- Joins a drone's motor plate to the foam nacelle on the wing. Two per aircraft, 4,000 a year.
- Datum: motor axis on the nacelle's front face; forward and up are positive; mm.
- Nacelle face: 24.5 to each side, 23.5 up, 24 down. Behind it runs a slot 14 wide, open below, its roof at height 7, 24 deep.
- Motor plate: 46 diameter, 1.52 thick, with four 2.6 holes at radius 19 on the diagonals, for tapping screws 2.2 x 6.5. The heads of the motor's four M3 screws, 5.7 across, stand 1.65 behind it, 9.5 to each side of the axis and 8 above and below.
- The plate has a notch 8.4 wide, from 13.8 below the axis to its rim. Three motor wires of 1.6 pass there at 18 below and go on through the slot.
- Loads: 13 N forward thrust, 0.18 N m torque, and a 60 g motor and propeller at 10 g.

Foam can't hold screws, so this part turns four screw loads into a wide glued joint. Glass-filled PA6 is stiff and takes tapping screws; moulding gives cup, key and bosses in one shot.

A hollow key, 14 mm square and 16 mm long, fills the top of the nacelle's slot. It is glued on three sides, each flat over 10 mm between its rounded corners. That makes 480 mm² of joint, so 13 N of thrust is only 0.03 MPa. Being square, it also resists the motor's torque. The wires run beneath it.

The front is a cup 46 mm across and 8.5 mm deep overall, with walls of about 1.6 mm, which leaves room for the screw heads behind the plate. Four bosses have pilot holes that are 1.7 mm at the bottom.

A square sleeve rises through the plate's notch and ends flush with its front face. It keeps the wires off the metal edge and lets the plate fit one way round only.

The model, in CadQuery:

```python
"""Firewall. A cup that takes the motor plate, with a hollow key that is glued into the nacelle."""

import math
import cadquery as cq

HARD_DRAFT = 1  # degrees, on plastics
MOUNT_D, MOUNT_SCREW_R, PLATE_THICK, FIREWALL_DEPTH, FIREWALL_WALL = 46, 19, 1.52, 8.5, 1.6
MOUNT_SCREWS = (45, 135, 225, 315)  # degrees
KEY_SIDE, KEY_LENGTH, PHASE_R, SLEEVE = 14, 16, 18, 8


def tan(degrees):
    return math.tan(math.radians(degrees))


def polar(radius, degrees):
    return radius * math.cos(math.radians(degrees)), radius * math.sin(math.radians(degrees))


def prism(workplane, side, depth, radius, draft):
    """A pocket or boss that narrows along the plane's normal."""
    outline = cq.Sketch().rect(side, side).vertices().fillet(radius)
    return workplane.placeSketch(outline).extrude(depth, taper=draft)


def pin(origin, d, length, draft=0.5, direction=(0, 0, 1)):
    """A core pin or peg that is d across at its tip."""
    return cq.Solid.makeCone(
        d / 2 + length * tan(draft), d / 2, length, cq.Vector(*origin), cq.Vector(*direction)
    )


rim_r = MOUNT_D / 2 - FIREWALL_WALL
firewall = (
    cq.Workplane("XZ")
    .polyline([
        (0, 0),
        (MOUNT_D / 2, 0),
        (MOUNT_D / 2 - FIREWALL_DEPTH * tan(HARD_DRAFT), FIREWALL_DEPTH),
        (rim_r, FIREWALL_DEPTH),
        (rim_r - (FIREWALL_DEPTH - FIREWALL_WALL) * tan(HARD_DRAFT), FIREWALL_WALL),
        (0, FIREWALL_WALL),
    ])
    .close()
    .revolve(360, (0, 0, 0), (0, 1, 0))
    .edges("%CIRCLE")
    .filter(lambda e: abs(e.Center().z - FIREWALL_WALL) < 0.1)
    .fillet(0.6)
)

for angle in MOUNT_SCREWS:
    at = polar(MOUNT_SCREW_R, angle)
    firewall = firewall.union(
        cq.Workplane(obj=pin((*at, 1), 5.4, FIREWALL_DEPTH - 1, HARD_DRAFT))
    ).cut(
        cq.Workplane(obj=pin((*at, FIREWALL_DEPTH), 1.7, FIREWALL_DEPTH - 1.5, direction=(0, 0, -1)))
    )

key_plane = cq.Plane(origin=(0, 0, 0), xDir=(0, 1, 0), normal=(0, 0, -1))
firewall = firewall.union(prism(cq.Workplane(key_plane), KEY_SIDE, KEY_LENGTH, 2, 0.6))
firewall = firewall.cut(
    prism(cq.Workplane("XY", origin=(0, 0, -KEY_LENGTH)), KEY_SIDE - 2.8, KEY_LENGTH, 1, 0.6)
)

# A sleeve takes the phase wires through the plate
firewall = firewall.union(
    prism(cq.Workplane("XY", origin=(0, -PHASE_R, 1)), SLEEVE, FIREWALL_DEPTH + PLATE_THICK - 1, 1, 0.6)
)
firewall = firewall.cut(
    cq.Workplane(obj=pin((0, -PHASE_R, 0), SLEEVE - 2.6, FIREWALL_DEPTH + PLATE_THICK, 0.6))
)

result = firewall
```
